- Drives a 16 mm rod in a 40 mm bore, with air at up to 1.0 MPa on either side.
- Datum: its front face, depths toward the rear. The rod's end sits at 1 mm, with a 0.5 mm chamfer and an M8 thread.
- An M8 bolt from behind clamps the stack with about 7.5 kN. Hard stops when retracting add up to 4.7 kN of thrust from the rod.
- Behind it comes a magnet holder with a pilot 19.95 mm across, whose end sits at 5 mm. A magnet ring 38 x 28 x 4 lies round the holder, against this part.
- On the front goes a urethane bumper 4.5 mm thick, bore 20.2 mm, with an inner lip 18.6 mm across and 0.9 thick. It must hold without glue.
- Seals: piston seal 40 x 32 x 2.7; O-ring 9 x 1.5 under the rod's end.
- 8,000 a year.

Rod seat and seal groove must run true to each other, so both are turned in one chucking from 6061-T6 bar, which is then chromated.

- The outside is 39.8 mm, so the seal and not the metal meets the bore. Its groove is 3 mm wide, down to 32 mm.
- The rod enters a 16 mm seat and lands on a ledge. The O-ring pocket below is 1.15 mm deep, which squeezes the cord by about a quarter and stops air leaking along the bolt.
- The bumper snaps over a hub 20 mm across with an 18.8 mm neck. The hub is 1.9 mm high, so 2.6 mm of urethane stands proud.
- A 20 mm recess in the back, 2 mm deep, centres the magnet holder.
- The ledge is the weak spot. About 58 mm² carries 7.5 kN, or 130 MPa, and some 210 MPa in the hardest stop, against a yield near 240.

The part in build123d (millimetres):

```python
"""Piston."""

from build123d import *

BORE = 40
EDGE = 0.3  # broken edges
LEAD = 0.5  # lead-in chamfers
ROD_D = 16
PISTON_D, PISTON_T = BORE - 0.2, 7
SEAL_GROOVE_Z, SEAL_GROOVE_W, SEAL_GROOVE_D = 2, 3, 32
BUTTON_D, BUTTON_H, BUTTON_NECK_D, BUTTON_NECK_W = 20, 1.9, 18.8, 1  # a bumper snaps over it
ROD_ENTRY = 1  # the rod's end, behind the piston's front face
PISTON_GASKET_D, PISTON_GASKET_DEEP = 12.2, 1.15
PISTON_HOLE_D = 8.4
PILOT_D = 20
PILOT_DEEP = 2


def half_section(*points):
    """A turned piece's outline, as (diameter, z) corners."""
    with BuildSketch(Plane.XZ) as section:
        Polygon(*[(d / 2, z) for d, z in points], align=None)
    return section.sketch


def groove_section(d0, d1, z0, z1):
    return half_section((d0, z0), (d1, z0), (d1, z1), (d0, z1))


def rims(part, *places):
    """The round edges of a turned piece at (diameter, z)."""
    return [e for e in part.edges().filter_by(GeomType.CIRCLE) for d, z in places
            if abs(2 * e.radius - d) < 1e-4 and abs(e.arc_center.Z - z) < 1e-4]


def button(z, way):
    """Outline of the hub that holds a bumper, from the face at z outward."""
    neck, tip = z + way * BUTTON_NECK_W, z + way * BUTTON_H
    return [(BUTTON_NECK_D, z), (BUTTON_NECK_D, neck), (BUTTON_D, neck), (BUTTON_D, tip)]


pocket, pilot = ROD_ENTRY + PISTON_GASKET_DEEP, PISTON_T - PILOT_DEEP
with BuildPart() as piston:
    revolve(half_section((PISTON_D, 0), *button(0, -1), (ROD_D, -BUTTON_H), (ROD_D, ROD_ENTRY), (PISTON_GASKET_D, ROD_ENTRY), (PISTON_GASKET_D, pocket),
                         (PISTON_HOLE_D, pocket), (PISTON_HOLE_D, pilot), (PILOT_D, pilot), (PILOT_D, PISTON_T), (PISTON_D, PISTON_T)), Axis.Z)
    chamfer(rims(piston, (PISTON_D, 0), (PISTON_D, PISTON_T)), LEAD)
    chamfer(rims(piston, (BUTTON_D, -BUTTON_H), (ROD_D, -BUTTON_H), (PILOT_D, PISTON_T)), EDGE)
    revolve(groove_section(SEAL_GROOVE_D, BORE, SEAL_GROOVE_Z, SEAL_GROOVE_Z + SEAL_GROOVE_W), Axis.Z, mode=Mode.SUBTRACT)

result = piston.part
```
